The shell of an outdoor robot has a hatch in its flat top, with a tower standing through it. The hatch needs a removable cover. Datum: the tower's axis and the shell's top; x forward, y left.

- Hatch: 492 × 300 mm. A soft seal stands round it, up to 10 mm wide.
- Eight seats with M4 threads, 10.5 mm above the shell, at x = ±175 and ±245, y = ±168 mm.
- Posts and cables pass within x −135 to 130, y ±95 mm.
- The tower's outer cover stands on this part; its inner walls are at x −144.7 and 146.7, y ±106.7 mm. Four M4 screws hold it from above at x ±103, y ±117 mm, where no hand reaches below.
- An antenna with an M12 stud sits at x −232, y 0.
- A plastic rim, 4 mm wide and 12 mm high, is bonded to this part round the opening for posts and cables, inside the tower's walls. It keeps out rain that gets under the tower's cover or through its louvres.
- It carries the tower's cover, but not what stands on the posts.
- Rain and sun. 30 a year.

Thirty a year and a flat shape point to sheet: 1.5 mm aluminium 5052, cut by laser, folded and powder-coated. It folds well and doesn't rust.

The plate measures 536 × 372 mm and so covers screw seats and seal. All four edges are folded down. These lips stiffen the thin sheet and make rain drip outside the seal; they end 1.5 mm above the shell, so the lid rests on its eight seats and not on its edges. They stop short of the corners, which need no welding.

The opening, 278 × 204 mm, passes posts and cables but stays inside the tower's walls, so the cover's foot stands on metal all round. Between opening and walls at least 4.7 mm is left for the 4 mm rim. For the cover's screws there are four 5.4 mm holes for self-clinching M4 nuts, since nobody can hold a nut there. A 12.5 mm hole takes the antenna.

The part in OpenSCAD (millimetres):

```openscad
// Lid. Z is measured from the floor; the shell's top is at 553.

$fn = 96;
eps = 0.01;

SIDES = [1, -1];
CLEAR_M4 = 4.5;   // ISO 273 medium
CLINCH_M4 = 5.4;  // hole for self-clinching nuts
PROFILE = 30;
POST_X = [-120, 72];
POSTS = [for (x = POST_X, j = SIDES) [x, j * 75]];
POST_FACE = POSTS[0][1] + PROFILE / 2;
LID_X = 268;
LID_Y = 186;
LID_TOP = 565;
LID_T = 1.5;
LID_LIP = 10.5;
LID_SCREWS = [for (x = [-245, -175, 175, 245], j = SIDES) [x, j * 168]];
GNSS_AT = [-232, 0];
TOWER_X = 150;
TOWER_SCREWS = [for (i = SIDES, j = SIDES) [i * 103, j * 117]];

lip = LID_TOP - LID_LIP;
flat = 2 * LID_T;

// An upright section, square at the bottom and rounded at the top corners.
module arch(half, bottom, top, radius) {
    hull() {
        translate([-half, bottom])
            square([2 * half, 1]);
        for (i = SIDES)
            translate([i * (half - radius), top - radius])
                circle(radius);
    }
}

// The section of a sheet that is bent square at both sides; the inside radius is t.
module folded(half, t) {
    difference() {
        arch(half, lip, LID_TOP, 2 * t);
        arch(half - t, lip - eps, LID_TOP - t, t);
    }
}

module lid_opening() {
    x0 = POSTS[0][0] - 20;
    x1 = TOWER_X - 12;
    y1 = POST_FACE + 12;
    offset(r = 3) offset(delta = -3)
        translate([x0, -y1])
            square([x1 - x0, 2 * y1]);
}

// Holes through the top sheet.
module holes(places, d) {
    for (p = places)
        translate([p[0], p[1], LID_TOP - LID_T - eps])
            cylinder(d = d, h = LID_T + 2 * eps);
}

module lid() {
    difference() {
        union() {
            rotate([90, 0, 90])
                linear_extrude(height = 2 * (LID_X - flat), center = true)
                    folded(LID_Y, LID_T);
            rotate([90, 0, 0])
                linear_extrude(height = 2 * (LID_Y - 2 * flat), center = true)
                    folded(LID_X, LID_T);
        }
        translate([0, 0, lip])
            linear_extrude(height = LID_LIP + eps)
                lid_opening();
        holes(LID_SCREWS, CLEAR_M4);
        holes(TOWER_SCREWS, CLINCH_M4);
        holes([GNSS_AT], 12.5);
    }
}

lid();
```
